Between an outdoor robot's nose cover, its right fender and the bumper below, the front wall would lie bare. This part frames the nose on the right and closes that gap.

Datum: x to the robot's left from its centreline, y rearward, z from the ground, in mm.

- Front wall: y -425, 2 thick. Tapping screws of 4.2 come from inside at x -45 and -112, z 288, and enter 13 deep.
- Nose cover's edge: (-159, -432, 425), (-164, -459, 403), (-164, -459, 351), (-128, -444, 308), then level to the centreline.
- A mirrored part meets it at x 0.
- Sonar, 44 square, centred at x 0, z 306, with its back at y -440.
- Fender: outside a line from (-165, 425) to (-190, 349) in x, z.
- Rain behind the nose must drain at x -78.
- The parts below reach up to z 230.
- Knocks, sun, spray; replaced singly. 100 a year.

The nose's edge changes direction at every corner, so this frame is a twisted band, and its mould could not serve the mirrored side. At 100 a year I print it in PA12 powder and paint it.

It keeps 0.3 mm from the nose and from its mirrored partner. At the top the post is only 6 to 8 mm wide, so it stays solid. Below z 403 it widens, and from the cheek at z 351 it is hollowed from behind to walls of about 3 mm at the sides of the sloping cheek and up to 4 mm elsewhere, which saves powder and keeps it stiff against knocks. The lower edge ends at z 269, well above the parts below.

Two 11 mm bosses stand on the wall, 19 mm long, with 3.3 mm pilot holes 15 mm deep. The screws come from inside, so none show or invite tampering. Near the centre a square notch clears the sonar's edges by 0.3 mm. Its floor lies at y -439.7, 0.3 mm behind the sonar's back: at y -440 it would have no gap, and a print slightly too thick there would push on the sonar. An 8 mm wide channel at x -78 lets the rain run down the wall and out.

The model, in CadQuery:

```python
"""Right bezel."""

import cadquery as cq

PILOT = {2.9: 2.3, 4.2: 3.3, 4.8: 3.8}  # holes for tapping screws
SEAM = 0.3
WALL = 3  # plastic covers
BOSS_D = 11
BOSS_H = 16
TUB_X = 165
TUB_FRONT = -425
DECK_Z = 425
NOSE_Y, CHIN_Y, BROW_Y = -459, -444, -432
BROW_Z, CHEEK_Z, CHIN_Z, BEZEL_Z = 403, 351, 308, 269
BROW_X = 159
NOSE_X = 164
CHIN_X = 128
BEZEL_CHEEK, BEZEL_CHIN = (190, -476, 349), (139, -448, BEZEL_Z)
BEZEL_SCREWS, NOSE_DRAIN_X, NOSE_DRAIN = [(45, 288), (112, 288)], 78, (8, 6)
SONAR = 44
SONAR_DEPTH = 20
NOSE_SONAR_Y, NOSE_SONAR_Z = -440, 306

FORWARD = cq.Vector(0, -1, 0)


def front_wall():
    """Sketches on it are in (x, z); its normal points forward."""
    return cq.Workplane("XZ", origin=(0, TUB_FRONT, 0))


def sonar_notch():
    """It clears the sonar's edges and its back by a seam."""
    return (
        cq.Workplane("XZ", origin=(0, NOSE_SONAR_Y + SEAM, NOSE_SONAR_Z))
        .rect(SONAR + 2 * SEAM, SONAR + 2 * SEAM)
        .extrude(SONAR_DEPTH)
    )


def nose_drain():
    """Rain that passes the nose's upper seam runs down the tub's wall and out below."""
    return (
        cq.Workplane("XY", origin=(NOSE_DRAIN_X, TUB_FRONT, BEZEL_Z - 1))
        .rect(*NOSE_DRAIN)
        .extrude(CHIN_Z - BEZEL_Z + 2 * WALL)
    )


def bezel_rib(inner, outer, sunk=0):
    """A section of the band: from its inner to its outer front edge, and back to the tub."""
    a, b = cq.Vector(*inner), cq.Vector(*outer)
    along = (b - a).normalized() * sunk
    front = [a + along - FORWARD * sunk, b - along - FORWARD * sunk]
    back = [cq.Vector(p.x, TUB_FRONT + sunk, p.z) for p in reversed(front)]
    return cq.Wire.makePolygon([*front, *back], close=True)


def make_left_bezel():
    ribs = [
        ((BROW_X + SEAM, BROW_Y, DECK_Z), (TUB_X, BROW_Y - 1, DECK_Z)),
        ((NOSE_X + SEAM, NOSE_Y - 1, BROW_Z), (TUB_X + 7, NOSE_Y - 3, BROW_Z)),
        ((NOSE_X + SEAM, NOSE_Y - 4, CHEEK_Z - SEAM), BEZEL_CHEEK),
        ((CHIN_X + SEAM, CHIN_Y - 2, CHIN_Z - SEAM), BEZEL_CHIN),
        ((SEAM / 2, CHIN_Y - 2, CHIN_Z - SEAM), (SEAM / 2, *BEZEL_CHIN[1:])),
    ]
    pocket_end = [(SONAR / 2 + 2 * WALL, *p[1:]) for p in ribs[-1]]
    band = cq.Solid.makeLoft([bezel_rib(*rib) for rib in ribs], True)
    pocket = cq.Solid.makeLoft([bezel_rib(*rib, WALL + 1) for rib in (*ribs[2:4], pocket_end)], True)
    bosses = front_wall().pushPoints(BEZEL_SCREWS).circle(BOSS_D / 2).extrude(BOSS_H + 3)
    pilots = front_wall().pushPoints(BEZEL_SCREWS).circle(PILOT[4.2] / 2).extrude(BOSS_H - 1)
    return (
        cq.Workplane(obj=band)
        .cut(pocket)
        .union(bosses)
        .cut(pilots)
        .cut(sonar_notch())
        .cut(nose_drain())
    )


result = make_left_bezel().mirror("YZ")
```
